A thumb switches a small drone on through its top cover, above a tactile switch on a circuit board. This part passes the push on. Heights are from the board's top face, on the switch's axis.

- Switch: body 6 mm square, top at 3.5; plunger Ø3.5, top at 4.3, travel 0.25.
- Cover: opening 8.3 mm square with 2.15 mm corners; underside round it at 5.4.
- Cover's outside: 6.9 at the opening's front, rising to 7.9 at its rear. The button should lie flush.
- It must not fall out when the aircraft is inverted, nor hold the switch down at rest.
- Hard press: 20 N.
- Outdoor use; 30,000 a year.

Flush, captive and never preloaded: those three needs shape the button. It is moulded in PC-ABS, 8 mm square, which leaves 0.15 mm a side in the opening. Its top follows the cover's slope.

A flange 9.8 mm square and 1 mm thick reaches 0.75 mm under the cover on each side, so the button can't fall out. The flange's top lies at 5.0 with the button resting on the plunger. That leaves 0.4 mm below the cover, and the cover never presses the switch.

A recess 4.3 mm across and 0.3 deep sits over the plunger, 0.4 mm clear of it a side. The opening, with its 0.15 mm, keeps the two in line. The flange's underside is then 0.5 mm above the switch body, twice the travel. Above the recess the button is solid, at least 2.6 mm thick, and 20 N on the plunger's 9.6 mm² is only 2 MPa. The mould parts and is gated at the flange, where the cover hides the mark.

The model, in build123d:

```python
"""Power button. The board's top face lies at z = 32.2 and the switch's axis at x = -54, y = 0; the front is toward -x.
The deck is the aircraft's upper body, and its top is the cover's outside."""

import functools
import math
from build123d import *

ADD, CUT, KEEP = Mode.ADD, Mode.SUBTRACT, Mode.INTERSECT
DRAFT = 1
SEAM_Z = 32.2
DECK_ROWS = [  # x, half width, crown, keel, fullness of the crown
    (-70.5, 21.8, 35.4, 26.9, 3.8), (-67.5, 24.2, 36.4, 26.7, 3.6), (-64, 27.6, 37.6, 26.7, 3.2), (-60, 30.4, 38.7, 26.8, 2.9),
    (-55, 32.2, 39.6, 26.9, 2.6), (-47, 33.3, 40.4, 27, 2.5), (-32, 33.6, 41.1, 27, 2.5), (0, 33.6, 41.4, 27, 2.5),
    (30, 33.6, 41.1, 27, 2.6), (43, 33.6, 40.8, 27, 2.7), (53, 32.8, 40.4, 27, 2.9), (60, 31.4, 39.8, 27, 3.1),
    (65, 29.4, 38.9, 27.3, 3.3), (68, 26.8, 37.7, 27.7, 3.4), (70.6, 22.5, 36, 28.5, 3.5)]
BUTTON_X, BUTTON_W = -54, 8
BUTTON_Z = 37.2
BOARD_T = 1
NOSE_BOARD_Z = 31.2
SWITCH_H = 4.3
SWITCH_KNOB = 3.5
SLOPE = math.tan(math.radians(DRAFT))


def outline(corners, inset=0.0):
    """A face through corners (x, y, radius), drawn in by inset."""
    points = [Vector(c[0], c[1]) for c in corners]
    sense = math.copysign(1, sum(a.cross(b).Z for a, b in zip(points, points[1:] + points[:1])))
    turns = []
    for k, corner in enumerate(corners):
        come, go = (points[k] - points[k - 1]).normalized(), (points[(k + 1) % len(points)] - points[k]).normalized()
        angle = math.atan2(come.cross(go).Z, come.dot(go))
        left = Vector(-(come + go).Y, (come + go).X).normalized()
        at = points[k] + left * (sense * inset / math.cos(angle / 2))
        radius = corner[2] - inset * math.copysign(1, angle * sense) if corner[2] else 0
        run = max(radius, 0) * math.tan(abs(angle) / 2)
        middle = at + left * math.copysign(radius * (1 / math.cos(angle / 2) - 1), angle)
        turns.append((at - come * run, middle, at + go * run) if run > 0.01 else (at,))
    edges = []
    for turn, following in zip(turns, turns[1:] + turns[:1]):
        if len(turn) == 3:
            edges.append(Edge.make_three_point_arc(*turn))
        if (following[0] - turn[-1]).length > 1e-6:
            edges.append(Edge.make_line(turn[-1], following[0]))
    return Face(Wire(edges))


def span(x0, x1, y0, y1, r=0.0):
    return [(x0, y0, r), (x1, y0, r), (x1, y1, r), (x0, y1, r)]


def around(x, y, length, width, r=0.0):
    return span(x - length / 2, x + length / 2, y - width / 2, y + width / 2, r)


def pad(shapes, start, end, mode=ADD, draft=DRAFT, inset=0.0, on=Plane.XY):
    """Extrudes a face or outlines from start to end; they narrow by draft on the way, or widen if it is negative."""
    faces = [shapes] if isinstance(shapes, Face) else [outline(corners, inset) for corners in (shapes if isinstance(shapes[0], list) else [shapes])]
    foot = on.offset(start)
    way = foot.z_dir * math.copysign(1, end - start)
    solids = extrude([foot * face for face in faces], amount=abs(end - start), dir=way, clean=False, mode=Mode.PRIVATE).solids()
    if draft:
        solids = [s.draft([f for f in s.faces() if abs(f.normal_at().dot(way)) < 0.5], Plane(foot.origin, z_dir=way), draft) for s in solids]
    add(solids, mode=mode)


def post(spots, d, start, end, mode=ADD, draft=DRAFT, on=Plane.XY):
    """Round bosses or holes, d across at start, which narrow by draft toward end."""
    high, radii = abs(end - start), (d / 2, d / 2 - abs(end - start) * math.tan(math.radians(draft)))
    with Locations(*(on.location * Pos(x, y, (start + end) / 2) for x, y in spots)):
        if draft:
            Cone(*(radii if end > start else radii[::-1]), high, mode=mode)
        else:
            Cylinder(d / 2, high, mode=mode)


def evenly(rows, count):
    """Rows at even steps, on curves through the given ones that never overshoot them."""
    steps = [math.dist(a[:4], b[:4]) ** 0.6 for a, b in zip(rows, rows[1:])]
    rates = [[(v - u) / h for u, v in zip(a, b)] for a, b, h in zip(rows, rows[1:], steps)]
    slopes = [rates[0], *([2 * p * q / (p + q) if p * q > 0 else 0 for p, q in zip(a, b)] for a, b in zip(rates, rates[1:])), rates[-1]]
    out = []
    for i in range(count):
        s, k = i * sum(steps) / (count - 1), 0
        while k < len(steps) - 1 and s > steps[k]:
            s, k = s - steps[k], k + 1
        t, h = s / steps[k], steps[k]
        out.append([(1 + 2 * t) * (1 - t) ** 2 * a + t * (1 - t) ** 2 * h * p + t * t * (3 - 2 * t) * b + t * t * (t - 1) * h * q
                    for a, b, p, q in zip(rows[k], rows[k + 1], slopes[k], slopes[k + 1])])
    return out


def arch(x, half, base, high, fullness):
    """A section of the deck on one side of its seam."""
    steps, lean, points = 14, 2 * SLOPE * abs(high), []
    for k in range(steps + 1):
        c, s = math.cos(math.pi * k / steps), abs(math.sin(math.pi * k / steps))
        r = (abs(c) ** fullness + s ** fullness) ** (-1 / fullness)
        points.append(Vector(x, (half - lean * r * s) * r * c, base + high * r * s))
    ways = [Vector(0, -lean, way * high) * (math.pi / steps) for way in (1, -1)]
    curve = Edge.make_spline(points, ways, parameters=list(range(steps + 1)), scale=False)
    return Face(Wire([curve, Edge.make_line(points[-1], points[0])]))


@functools.cache
def deck(side, wall=0.0):
    """The deck above (1) or below (-1) its seam, and a little past it; with a wall, the room in it."""
    rows = DECK_ROWS
    if wall:
        neighbours = list(zip(rows[:1] + rows[:-1], rows[1:] + rows[-1:]))
        grow = lambda a, b, i: wall * math.hypot(1, (b[i] - a[i]) / (b[0] - a[0]))
        rows = [(r[0], r[1] - grow(a, b, 1), r[2] - grow(a, b, 2), r[3] + grow(a, b, 3), r[4]) for r, (a, b) in zip(rows, neighbours)]
    base = SEAM_Z - side * (0.8 if wall else 0.4)
    with BuildPart() as body:
        loft([arch(x, half, base, (crown if side > 0 else keel) - base, full if side > 0 else 4.5) for x, half, crown, keel, full in evenly(rows, 26)])
    return body.part


with BuildPart() as button:
    pad(around(BUTTON_X, 0, BUTTON_W, BUTTON_W, 2), BUTTON_Z, 44)
    add(deck(1), mode=KEEP)
    pad(around(BUTTON_X, 0, BUTTON_W + 1.8, BUTTON_W + 1.8, 2.8), BUTTON_Z, BUTTON_Z - 1)  # flange
    post([(BUTTON_X, 0)], SWITCH_KNOB + 0.8, BUTTON_Z - 1, NOSE_BOARD_Z + BOARD_T + SWITCH_H, CUT)  # takes the plunger

result = button.part
```
